- Ties the four upper hangers of a drone's canister rack together and carries the release electronics. Datum: the middle between the hangers, x across and y along the aircraft.
- It lies on four spacers at (±52, ±117), each with an M3 screw from above.
- The release driver, 34 x 50 x 12 mm and 25 g, is stuck to its underside, centred at (0, 10).
- A lead comes down from the body at (26, 62) and must get through.
- Above the level of the spacers' tops 3 mm are free, below screw heads of the body at (±40, ±58). Over the spacers themselves 20 mm are free, for the heads of their screws. Sideways there is room for 190 x 260 mm.
- When one canister is thrown, 54 N act 52 mm off the middle and twist the rack in plan.
- Hands meet its edges while loading.
- 200 a year.

The twist, 54 N x 52 mm = 2.8 N m, lies in the plate's own plane, where even thin sheet is stiff. So 1.52 mm of 6061 is enough, and it fits the 3 mm below the body's screw heads.

The outline is 176 x 248 mm. Four windows of 58 x 92 mm take out metal that the twist hardly uses and save 86 g of 179 g. Their corners have a 10 mm radius, so the frame doesn't crack there. They leave a cross in the middle. Its long rib is 36 mm wide and so carries the 34 mm driver, and one window lets the lead through at (26, 62).

A laser cuts outline and windows. Its edges are sharp and hands reach past them, so all of them are chamfered 0.3 mm on both sides on the mill. The four screw holes are 3.4 mm. Anodising finishes it.

The model, in build123d:

```python
"""Payload plate."""

from build123d import *

M3_CLEAR = 3.4
PLATE_T = 1.52
LEG_Y = 117
RAIL_X = 52
PAYLOAD_PLATE = (176, 248)
EDGE_BREAK = 0.3  # on the edges of outline and windows, which the loader's hands meet
blank = False

with BuildPart() as part:
    with BuildSketch():
        RectangleRounded(*PAYLOAD_PLATE, 3)
        with GridLocations(94, 112, 2, 2):  # lightening windows
            RectangleRounded(58, 92, 10, mode=Mode.SUBTRACT)
    extrude(amount=PLATE_T)
    if not blank:
        chamfer(part.edges().filter_by(Plane.XY), EDGE_BREAK)
    with GridLocations(2 * RAIL_X, 2 * LEG_Y, 2, 2):
        Hole(M3_CLEAR / 2)

result = part.part
```
